Design one idler gear to serve five places in a greased gearbox, 12,000 a year. It passes the drive between gears of module 1 and 20 degree pressure angle. Its centre lies 40 mm from those with 56 teeth, 28 mm from those with 32, and 22 mm from those with 20.

It runs on a fixed steel stud of 7.92 mm diameter. Measured from the stud's shoulder, a plate closes the free length at 17.5 mm, and the mating teeth fill at least the length from 1 to 9 mm. It starts and stops once a second and reaches about 83 rpm. If a roller jams, the motor can put 300 N on a tooth, from either side.

All three centre distances give the same answer: (56 + 24)/2 = 40, (32 + 24)/2 = 28 and (20 + 24)/2 = 22. So the gear has 24 teeth.

At 12,000 a year a pressed and sintered steel gear pays for its tool, and the teeth need no cutting. It is hardened, and then the 8 mm bore is ground for 0.08 mm of running play.

The teeth are 10 mm wide, so at least 8 mm stays in mesh wherever the gear floats. With 8 mm in mesh, 300 N bends a tooth with 300/(8·1·0.34) = 110 MPa.

A 12 mm hub takes the total length to 17.2 mm. That leaves 0.3 mm of end float and keeps the gear from tilting on its stud. The shape has only two levels, both straight along the axis, as pressing wants.

The part in build123d (millimetres):

```python
"""Roller idler."""

import math
from build123d import *

FINE = 1
IDLER_TEETH = 24
GEAR_W = 10
IDLER_HUB = 12
BACKLASH = 0.1
IDLER_L = 17.2
SHAFT_D = 8


def tan(angle):
    return math.tan(math.radians(angle))


def polar(radius, angle, centre=(0, 0)):
    return centre[0] + radius * math.cos(math.radians(angle)), centre[1] + radius * math.sin(math.radians(angle))


def level(z):
    return Plane.XY.offset(z)


def discs(plane, d, *centres):
    with BuildSketch(plane) as face:
        with Locations(*(centres or [(0, 0)])):
            Circle(d / 2)
    return face.sketch


def cut(sketch, amount):
    extrude(sketch, amount=amount, mode=Mode.SUBTRACT)


def involute(plane, module, teeth):
    """A spur gear of 20 degrees, with a tooth on +u."""
    pitch = module * teeth / 2
    base, root, tip = pitch * math.cos(math.radians(20)), pitch - 1.25 * module, pitch + module

    def flank(radius):
        roll = math.acos(min(base / radius, 1))
        return math.degrees((math.pi * module / 2 - BACKLASH) / (2 * pitch) + tan(20) - math.radians(20) - math.tan(roll) + roll)

    radii = [max(base, root), pitch, tip]
    with BuildSketch(plane) as wheel:
        with BuildLine():
            for k in range(teeth):
                turn, gap = 360 * k / teeth, 180 / teeth
                for side in (-1, 1):
                    ThreePointArc(*[polar(r, turn + side * flank(r)) for r in radii])
                    if root < base:
                        Line(polar(root, turn + side * flank(base)), polar(base, turn + side * flank(base)))
                ThreePointArc(*[polar(tip, turn + side * flank(tip)) for side in (-1, 0, 1)])
                ThreePointArc(*[polar(root, turn + gap + side * (gap - flank(root))) for side in (-1, 0, 1)])
        make_face()
    return wheel.sketch


module = FINE

with BuildPart() as wheel:
    extrude(involute(level(0), module, IDLER_TEETH), amount=GEAR_W)
    extrude(discs(level(0), IDLER_HUB), amount=IDLER_L)
    cut(discs(level(0), SHAFT_D), IDLER_L)

result = wheel.part
```
